- Body of a petrol tank that lies across a slope mower; at least 5 litres.
- Datum: the tank's centre. Distances run along its length.
- Filler neck on top, 286 mm to the left, with a 44.8 mm spigot.
- Two outlet bosses underneath, 295 mm to each side, with 15.8 mm spigots, so that one is always downhill.
- Flat plates close the ends. Two flat ears join its back.
- Available space: 670 mm long, 90 deep, 150 high.
- Tilts to 40 degrees, constant engine vibration, rain.
- 600 a year.

A tank folded from sheet would have a long seam to weld and test for leaks. Rectangular steel tube already has that seam made, so I saw a length of 80 × 120 mm tube with a 2 mm wall. Only the ends and fittings remain to be welded.

At 640 mm the inside measures 76 × 116 × 640 mm, or 5.6 litres, and the ends keep clear of the space limit. The flat back gives the ears a full seat.

Three holes are drilled. The neck's is 45 mm, through the top wall only; the outlets' are 16 mm, through the bottom. Each is 0.2 mm larger than its spigot, so the fittings centre themselves for welding. Mild S235 welds without trouble.

The model, in CadQuery:

```python
"""Tank shell."""

import cadquery as cq

TUBE_WALL = 2
TANK_SECTION = (80, 120)
TANK_LENGTH = 640
NECK_Y = 286
NECK_SPIGOT = 45
OUTLET_Y = 295
OUTLET_SPIGOT = 16

width, height = TANK_SECTION

bore = (
    cq.Workplane("XY")
    .box(width - 2 * TUBE_WALL, TANK_LENGTH, height - 2 * TUBE_WALL)
    .edges("|Y")
    .fillet(TUBE_WALL)
)

shell = (
    cq.Workplane("XY")
    .box(width, TANK_LENGTH, height)
    .edges("|Y")
    .fillet(2 * TUBE_WALL)
    .cut(bore)
)

shell = (
    shell.copyWorkplane(cq.Workplane("XY"))
    .pushPoints([(0, NECK_Y)])
    .circle(NECK_SPIGOT / 2)
    .cutBlind(height)
    .pushPoints([(0, -OUTLET_Y), (0, OUTLET_Y)])
    .circle(OUTLET_SPIGOT / 2)
    .cutBlind(-height)
)

result = shell
```
